The left half of a survey aircraft's tailplane has a recess at its rear for a pitch-control surface, which is this part. The recess is 250 mm long. A fixed 3 mm carbon rod runs through it and is held only at its two ends. The recess is rounded to 5.1 mm radius about the rod, and the tailplane's trailing edge lies 42 mm behind it, at the same height.

The surface swings 25° up and down. A 2 mm horn plate enters it 115 mm from the inboard end, between 10 and 18 mm behind the rod, and takes a link 16 mm below the rod. At 21 m/s the air makes 0.06 N m about the rod and pushes with about 3 N; a stalled servo puts 44 N on the link. Mass here is costly, since it sits far behind the balance point. Plan for 150 a year, in drizzle and dew.

With so little load, the lightest hollow body wins. I print it in PA12 with 0.9 mm walls and two 1 mm ribs, and paint it. Flat sides run from a 4.6 mm nose radius to a thin trailing edge, the same above and below. The nose keeps 0.5 mm from the recess at every angle, because it is round about the rod.

The rod is thin and free over 250 mm, so the surface mustn't hang on its middle. Plain bushes sit in both end faces, right beside the rod's supports, and the 3.3 mm bore between them leaves 0.15 mm round the rod. In cruise the air's 3 N would bow the body by 5 × 3 N × (246 mm)³ / (384 × 1700 MPa × 550 mm⁴) = 0.6 mm, so the horn's rib does touch the rod. It presses with about 1 N, which adds under 1% to the 0.06 N m, and the nose still keeps over 0.2 mm. The body is 249 mm long, which leaves 0.5 mm at each end.

A 7 mm solid rib surrounds the horn's slot and takes the link's 0.06 N m / 16 mm = 4 N in cruise, and 44 N if the servo stalls. A 4.1 mm hole from end to end empties the powder. Left open it also lets drizzle in, and about 4 g of water can stand below it, so once the powder is out I fill both its ends with thickened epoxy before painting, flush and through the 4 mm end walls. That adds about 0.1 g. The program draws the part as it is printed, with the hole open.

CAD program (FreeCAD, mm):

```python
"""Left elevator.

The origin lies on the rod's axis at the horn, 115 mm from the recess's inboard end. x runs aft, y inboard, z up.
"""

import math
import FreeCAD as App
import Part
from FreeCAD import Vector

BOND = 0.1  # glue line
PRINT_WALL = 0.9
EDGE = 0.45
ELEVATOR_Y = (90, 340)
ELEVATOR_CHORD = 42
ELEVATOR_HORN_Y = 205
TAIL_NOSE = 4.6
ARM_THICK = 2
HINGE_ROD = 3
HORN_SLOT = (10, 18)
HINGE_BUSH = (4.5, 3)
Y = Vector(0, 1, 0)


def block(x0, x1, y0, y1, z0, z1):
    return Part.makeBox(x1 - x0, y1 - y0, z1 - z0, Vector(x0, y0, z0))


def rod(diameter, start, direction, length):
    return Part.makeCylinder(diameter / 2, length, Vector(*start), direction)


def teardrop(nose, chord, y, inset=0):
    """The section of a control surface about its hinge, at y."""
    radius, end = nose - inset, chord - 14 * bool(inset)
    tail = EDGE + (nose - EDGE) * (1 - end / chord) - inset
    turn = math.atan2(tail, end) + math.acos(radius / math.hypot(end, tail))
    x, z = radius * math.cos(turn), radius * math.sin(turn)
    upper, lower = Vector(x, y, z), Vector(x, y, -z)
    arc = Part.Arc(upper, Vector(-radius, y, 0), lower).toShape()
    sides = Part.makePolygon([lower, Vector(end, y, -tail), Vector(end, y, tail), upper])
    return Part.Face(Part.Wire([arc, *sides.Edges]))


def control_surface(nose, chord, y0, y1, ribs):
    """A hollow surface along y, from y0 to y1; ribs: (y, thickness)."""
    walls = sorted([(y0, 8), (y1, 8), *ribs, (0, 7)])
    surface = teardrop(nose, chord, y0).extrude(Y * (y1 - y0))
    for (a, thick_a), (b, thick_b) in zip(walls, walls[1:]):
        start, end = a + thick_a / 2, b - thick_b / 2
        surface = surface.cut(teardrop(nose, chord, start, PRINT_WALL).extrude(Y * (end - start)))
    surface = surface.cut(rod(4.1, (6.4, y0 - 1, 0), Y, y1 - y0 + 2))  # lets the powder out; both ends are then filled with epoxy, before painting
    surface = surface.cut(rod(HINGE_ROD + 0.3, (0, y0 - 1, 0), Y, y1 - y0 + 2))
    surface = surface.cut(rod(HINGE_BUSH[0] + BOND, (0, y0, 0), Y, HINGE_BUSH[1]))
    surface = surface.cut(rod(HINGE_BUSH[0] + BOND, (0, y1, 0), -Y, HINGE_BUSH[1]))
    surface = surface.cut(block(HORN_SLOT[0] - BOND, HORN_SLOT[1] + BOND, -ARM_THICK / 2 - BOND, ARM_THICK / 2 + BOND, -10, 10))
    return surface.removeSplitter()


ELEVATOR_ENDS = ELEVATOR_Y[0] - ELEVATOR_HORN_Y + 0.5, ELEVATOR_Y[1] - ELEVATOR_HORN_Y - 0.5


def make_right_elevator():
    return control_surface(TAIL_NOSE, ELEVATOR_CHORD, *ELEVATOR_ENDS, [(-58, 1), (66, 1)])


part = make_right_elevator()

result = part.mirror(Vector(0, 0, 0), Y)
Part.show(result)
```
